**Purpose.** Closes one end of a robot track and holds the two rubber buffers that catch the carriage.

**Datum.** End of the track, on its centre line, at the level of the two milled seats.

- Seats: one on each side, free from 240 to 300 mm off centre. Each has three M12 threads 271 mm off centre, at 45, 105 and 165 mm inboard of the end.
- Buffers: Ø84 × 113 mm, each with an M16 stud 70 mm long. Their axes lie along the track, 62 mm either side of centre and 22.5 mm above the seats. Their faces must be level with the track's end.
- Load: 18 kN on each buffer, both together, in a collision at 1 m/s.
- Room: at most 200 mm beyond the track's end, stud ends included.
- Number: 120 a year.

One flat U-shaped piece joins both seats and puts the buffers between them, with no weld in the bent region. It is flame-cut from 45 mm plate and drilled.

The front bar is 52 mm deep along the track. Its inner face stands 113 mm beyond the end, so the buffers finish level with it. The bar ends at 165 mm and the studs at 183.

The worst section is at a stud hole, where Ø17.5 leaves 27.5 mm of height and a modulus of 12,400 mm³. Taking the legs as free to turn, 18 kN × 209 mm = 3.8 kNm, or about 304 N/mm². S235 would yield; S355 does not.

The legs are also 52 mm wide and run 200 mm back over the three bolts. Outer corners of 170 mm radius and inner ones of 118 keep the width constant round the bend.

The part in CadQuery (millimetres):

```python
"""End bow."""

import cadquery as cq

CLEAR = {12: 13.5, 16: 17.5}  # ISO 273 medium
BOW_T, BOW_W, BOW_LEG, BOW_OUT, BOW_Y, BOW_BOLTS_X = 45, 52, 200, 165, 297, (-165, -105, -45)
BUFFER_Y = 62

BOW_BOLTS = [(x, y) for x in BOW_BOLTS_X for y in (-(BOW_Y - BOW_W / 2), BOW_Y - BOW_W / 2)]
BUFFERS = [(-BUFFER_Y, BOW_T / 2), (BUFFER_Y, BOW_T / 2)]

a, b, inner = BOW_Y, BOW_Y - BOW_W, BOW_OUT - BOW_W

opening = (
    cq.Workplane("XY", origin=(-BOW_LEG, 0, 0))
    .box(BOW_LEG + inner, 2 * b, BOW_T, centered=(False, True, False))
    .edges("|Z and >X")
    .fillet(170 - BOW_W)
)

bow = (
    cq.Workplane("XY", origin=(-BOW_LEG, 0, 0))
    .box(BOW_LEG + BOW_OUT, 2 * a, BOW_T, centered=(False, True, False))
    .edges("|Z and >X")
    .fillet(170)
    .cut(opening)
)
bow = bow.faces(">Z").workplane(origin=(0, 0, 0)).pushPoints(BOW_BOLTS).hole(CLEAR[12], BOW_T)
bow = bow.faces(">X").workplane(origin=(0, 0, 0)).pushPoints(BUFFERS).hole(CLEAR[16], BOW_W)

result = bow
```
